This piece closes the rear of a servo motor's housing and carries the rear bearing and the encoder. Stations run rearward from the housing's end face.

- Housing: bore 158 H7; eight M8 threads on a circle of 186, 15° either side of the diagonals; outline a cross 179 across with arms 116 wide, filled out between them by a circle of 176. M12 bolts pass its open corners on a circle of 200.
- O-ring 164 x 2 against that face.
- Bearing, 72 outside, from -10 to 9. It must slide, with 3 behind it for a spring washer. It brings 470 N radial and 180 N axial.
- Shaft: 30 thick up to 13, then 14. Its circlip, 40 across, turns behind the bearing, from 9 to 10.5.
- Coil ends fill diameters 92 to 150, as far as 3.
- Encoder: flat face at 17, two M3 screws on a circle of 56, left and right.
- Encoder cover: face at 15, bore 66, O-ring 70 x 2, four M4 screws on a circle of 83, on the diagonals.
- IP54, about 100 °C; 6,000 a year.

The bearing and the two joints must share one axis, so the piece is cast with stock and its seats are turned. Gravity casting in A356 suits the thick hub and keeps the cut sealing faces sound.

The hub is 90 outside, which passes inside the coil ends and leaves 9 of wall round the bearing. The load presses on the seat with only 470 / (72 × 19) = 0.34 MPa. The seat is 72.02, so the outer ring can slide, and its floor lies at 12 to give the washer its 3.

A spigot 4 high centres the shield in the housing. Between hub and rim the web is 4 thick, with eight low ribs. The cross-shaped outline keeps the corners open for the M12 bolts. Counterbores 8.5 deep sink the M8 heads and leave 5.5 under them. The O-ring groove is 1.5 deep and squeezes the 2 mm cord by a quarter.

The model, in CadQuery:

```python
"""Rear shield."""

import math
import cadquery as cq

SHIELD_STOCK = 1.0
DRAFT, CORE_DRAFT = 1.0, 2.0
LEAD_IN = 0.5
SLIP = 0.1  # clearance of the encoder cover on its spigot
SPIGOT_PLAY = 0.01  # the shields' spigots are j6 in H7 seats
TAP_DRILL = {3: 2.5, 4: 3.3, 8: 6.8}
PITCH = {3: 0.5, 4: 0.7, 8: 1.25}
CLEAR = {3: 3.4, 4: 4.5, 8: 9.0}
DRILL_POINT = 140
FRAME = 180
DIAGONAL = 233
FLANGE_T = 18
TIE_CIRCLE = 186
TIE_OFFSET = 15
TIE_SCREW = 8
TIE_BORE = 13.5
RIB_W = 4
RIBS = 8
SPIGOT_H, SPIGOT_WALL = 4, 3
BODY = 179
BAND = 116
HOUSING_L = 170
REAR_SEAT_D = 158
REAR_T, REAR_WAIST_D, REAR_CORNER = 14, 179, 1.5
REAR_WEB, REAR_RIB_H, REAR_HUB_D, SHAFT_HOLE = 4, 1.5, 90, 32
COVER_SEAT_H, ENCODER_SEAT_H, ENCODER_SEAT_D, WASHER_GAP = 1, 2, 66, 3
REAR_TIE_SINK = 8.5
COVER_FLANGE_D = 96
COVER_CIRCLE = 83
COVER_TAP = 8.5
REAR_BEARING = (30, 72, 19, 12, 8)
REAR_BEARING_AT = 178
CORD = 2
BODY_RING = 164
RING_GROOVE_W = 2.7
RING_GROOVE_DEPTH = 1.5
K5 = 0.01
ENCODER_CIRCLE = 56
REAR_AT = FLANGE_T + HOUSING_L
REAR_CLIP_AT = REAR_BEARING_AT + REAR_BEARING[2]
REAR_HUB_END, REAR_FLOOR = REAR_BEARING_AT - REAR_AT, REAR_CLIP_AT + WASHER_GAP - REAR_AT
COVER_SEAT = REAR_T + COVER_SEAT_H
ENCODER_SEAT = COVER_SEAT + ENCODER_SEAT_H


def polar(radius, angle):
    return radius * math.cos(math.radians(angle)), radius * math.sin(math.radians(angle))


def lean(height, angle):
    return height * math.tan(math.radians(angle))


TIE_POINTS = [polar(TIE_CIRCLE / 2, corner + side * TIE_OFFSET) for corner in (45, 135, 225, 315) for side in (-1, 1)]
COVER_POINTS = [polar(COVER_CIRCLE / 2, corner) for corner in (45, 135, 225, 315)]
ENCODER_POINTS = [polar(ENCODER_CIRCLE / 2, side) for side in (0, 180)]


def turned(points):
    """A turned solid by its half section, in radius and station; a third number rounds that corner."""
    corners = [p[:2] for p in points]
    section = cq.Sketch().polygon([*corners, corners[0]])
    for x, y, *radius in points:
        if radius:
            section = section.reset().vertices(cq.NearestToPointSelector((x, y, 0))).fillet(radius[0])
    return cq.Workplane("XZ").placeSketch(section.reset()).revolve(360, (0, 0, 0), (0, 1, 0))


def band(inside, outside, start, end):
    """A plain ring, by its diameters."""
    return turned([(inside / 2, start), (outside / 2, start), (outside / 2, end), (inside / 2, end)])


def drilled_depth(size, tapped):
    return tapped + 2 * PITCH[size]


def tapped_hole(size, depth):
    """A blind metric hole along -Z: the thread, then the tap drill and its point."""
    r, floor = TAP_DRILL[size] / 2, -drilled_depth(size, depth)
    return turned([(0, 0), (size / 2, 0), (size / 2, -depth), (r, -depth), (r, floor), (0, floor - lean(r, 90 - DRILL_POINT / 2))])


def ring_groove(bore, face, way):
    middle = bore + CORD
    return band(middle - RING_GROOVE_W, middle + RING_GROOVE_W, face, face + way * RING_GROOVE_DEPTH)


def pockets(inside, outside, mouth, depth):
    """Cored pockets between a shield's hub and rim, which leave its ribs."""
    sectors = (
        cq.Sketch()
        .circle(outside)
        .circle(inside, mode="s")
        .parray(outside, 0, 360, RIBS)
        .rect(outside, RIB_W, mode="s")
        .reset()
        .vertices()
        .fillet(4)
        .reset()
    )
    return (
        cq.Workplane("XY", origin=(0, 0, mouth))
        .placeSketch(sectors)
        .extrude(depth, taper=3)
        .faces(">Z")
        .edges()
        .fillet(min(2, depth / 2))
    )


def joint_face_path(seat_d, face, way):
    """A shield's turned joint face and spigot."""
    r, tip = (seat_d - SPIGOT_PLAY) / 2, face + way * SPIGOT_H
    return [(DIAGONAL / 2 + 1, face), (r, face), (r, tip - way * LEAD_IN), (r - LEAD_IN, tip), (seat_d / 2 - SPIGOT_WALL - 1, tip)]


def skimmed(path, beyond):
    """All that lies beyond a turned path, as far as a station."""
    return turned([*path, (path[-1][0], beyond), (path[0][0], beyond)])


def cross_section(across, waist):
    """Two crossed bands round a circle: the open corners clear the mounting bolts."""
    return (
        cq.Sketch()
        .rect(across, BAND + across - BODY)
        .rect(BAND + across - BODY, across)
        .circle(waist / 2)
        .clean()
    )


def rear_cores():
    """What the die's front half carries past the parting: the ribbed hollow round the end turns, and the bearing's core."""
    stock = SHIELD_STOCK
    hub, rim, seat = REAR_HUB_D / 2, REAR_SEAT_D / 2 - SPIGOT_WALL, REAR_BEARING[1] / 2 - stock
    end, lip, ribs, floor = REAR_HUB_END - stock, -SPIGOT_H - stock, REAR_T - REAR_WEB - REAR_RIB_H, REAR_FLOOR - stock
    hub_foot, rim_foot = hub + lean(ribs - end, CORE_DRAFT), rim - lean(ribs - lip, 2.5)
    hollow = turned([(hub, end), (hub_foot, ribs, 1), (rim_foot, ribs, 1), (rim, lip), (rim, end)])
    bearing = turned([(0, end), (seat, end), (seat - lean(floor - end, CORE_DRAFT), floor, 2), (0, floor)])
    return hollow.union(pockets(hub_foot + 1.2, rim_foot - 1.2, ribs, REAR_RIB_H)).union(bearing)


def rear_casting():
    """The rear shield as it leaves the die."""
    stock = SHIELD_STOCK
    spigot, rim, pad, boss = REAR_SEAT_D / 2 + stock, REAR_SEAT_D / 2 - SPIGOT_WALL, COVER_FLANGE_D / 2, ENCODER_SEAT_D / 2 + stock
    end, lip, back = REAR_HUB_END - stock, -SPIGOT_H - stock, REAR_T + stock
    plate = cross_section(FRAME, REAR_WAIST_D).vertices().fillet(REAR_CORNER).reset()
    middle = turned([(0, end), (rim - 1, end), (rim - 1, lip), (spigot, lip), (spigot + lean(SPIGOT_H, 4), -stock, 1.5), (spigot + 3, -stock),
                     (pad + 3, back - 1), (pad + 3, back), (pad + 1, COVER_SEAT + stock), (boss + 0.3, COVER_SEAT + stock), (boss, ENCODER_SEAT + stock), (0, ENCODER_SEAT + stock)])
    return (
        cq.Workplane("XY", origin=(0, 0, -stock))
        .placeSketch(plate)
        .extrude(back + stock, taper=DRAFT)
        .union(middle)
        .cut(rear_cores())
    )


def rear_seat_path():
    """The floating bearing's seat, from its mouth to the shaft's hole."""
    r = REAR_BEARING[1] / 2 + K5
    return [(r + LEAD_IN, REAR_HUB_END), (r, REAR_HUB_END + LEAD_IN), (r, REAR_FLOOR), (SHAFT_HOLE / 2, REAR_FLOOR), (SHAFT_HOLE / 2, ENCODER_SEAT)]


def cover_seat_path():
    """The turned back: the plate, the face under the encoder cover, its spigot, and the encoder's face."""
    r, pad = (ENCODER_SEAT_D - SLIP) / 2, COVER_FLANGE_D / 2
    return [(DIAGONAL / 2 + 1, REAR_T), (pad + 2, REAR_T), (pad, COVER_SEAT), (r, COVER_SEAT), (r, ENCODER_SEAT - LEAD_IN), (r - LEAD_IN, ENCODER_SEAT),
            (0, ENCODER_SEAT)]


shield = (
    rear_casting()
    .cut(skimmed(joint_face_path(REAR_SEAT_D, 0, -1), REAR_HUB_END))
    .cut(band(0, REAR_SEAT_D, REAR_HUB_END - 2, REAR_HUB_END))
    .cut(skimmed(cover_seat_path(), ENCODER_SEAT + 2))
    .cut(turned([(0, REAR_HUB_END), *rear_seat_path(), (0, ENCODER_SEAT)]))
    .cut(ring_groove(BODY_RING, 0, 1))
    .copyWorkplane(cq.Workplane("XY", origin=(0, 0, REAR_T)))
    .pushPoints(TIE_POINTS)
    .cboreHole(CLEAR[TIE_SCREW], TIE_BORE, REAR_TIE_SINK)
)
for x, y in COVER_POINTS:
    shield = shield.cut(tapped_hole(4, COVER_TAP).translate((x, y, COVER_SEAT)))
shield = (
    shield.copyWorkplane(cq.Workplane("XY", origin=(0, 0, ENCODER_SEAT)))
    .pushPoints(ENCODER_POINTS)
    .hole(3, ENCODER_SEAT - REAR_FLOOR)
)

result = shield
```
